- Holds an open nipper inside a folding case, so that its points touch nothing.
- Datum: the nipper's pivot, on the case's centre line, 33 mm ahead of the case's middle.
- The nipper is 8 mm deep. Its points lie 19 mm ahead of the pivot and 7 mm apart. Its handles are widest, 70 mm, at 68 mm behind the pivot, and end 82 mm behind it.
- The points must stay at least 3 mm from this part, even when the nipper shifts.
- Finger and thumb must reach the joint, about 8 mm wide, to lift the nipper out.
- Room in the case: 83 mm wide, 132 mm long between the seams, 8 mm high between flat linings.
- Carried daily, kept dry.
- One per case, 50,000 cases a year.

The points cannot be allowed to locate the tool, so the grips do it. I cut a nest right through a sheet of firm foam, 81 by 127 mm and 8 mm thick, as deep as the nipper. The linings close it above and below, and one die stroke makes outline and nest.

Behind the joint the nest widens with the handles to 71 mm, leaving 0.5 mm each side of the grips. Its slanting walls stop the nipper from sliding forward. The front wall stands 24 mm ahead of the pivot, 5 mm beyond the points, so they stay more than 4 mm clear even after that small shift.

Beside the joint the nest is 40 mm wide, which gives finger and thumb about 16 mm each. The thinnest foam, beside the grips, is 5 mm. Corners of 3 mm radius keep the foam from tearing there.

CAD program (OpenSCAD, mm):

```openscad
// Case inlay. The origin is the middle of the sheet, on one face; the nipper's pivot lies at y = 33, its points toward +y.

$fn = 96;

DEPTH = 8;  // the sheet is as thick as the nipper is deep
INLAY = [81, 127, 2];
NEST_SIDE = [[20, 57], [20, 1.5], [31, -14], [35.5, -27], [35.5, -51]];
NEST_R = 3;
NEST = concat(
    NEST_SIDE,
    [for (i = [len(NEST_SIDE) - 1 : -1 : 0]) [-NEST_SIDE[i][0], NEST_SIDE[i][1]]]
);
eps = 0.01;

module panel(size, thickness) {
    radius = size[2];
    linear_extrude(thickness)
        offset(r = radius)
            square([size[0] - 2 * radius, size[1] - 2 * radius], center = true);
}

// Rounds the outer and the inner corners alike.
module nest() {
    translate([0, 0, -eps])
        linear_extrude(DEPTH + 2 * eps)
            offset(r = -NEST_R)
                offset(r = 2 * NEST_R)
                    offset(delta = -NEST_R)
                        polygon(NEST);
}

difference() {
    panel(INLAY, DEPTH);
    nest();
}
```
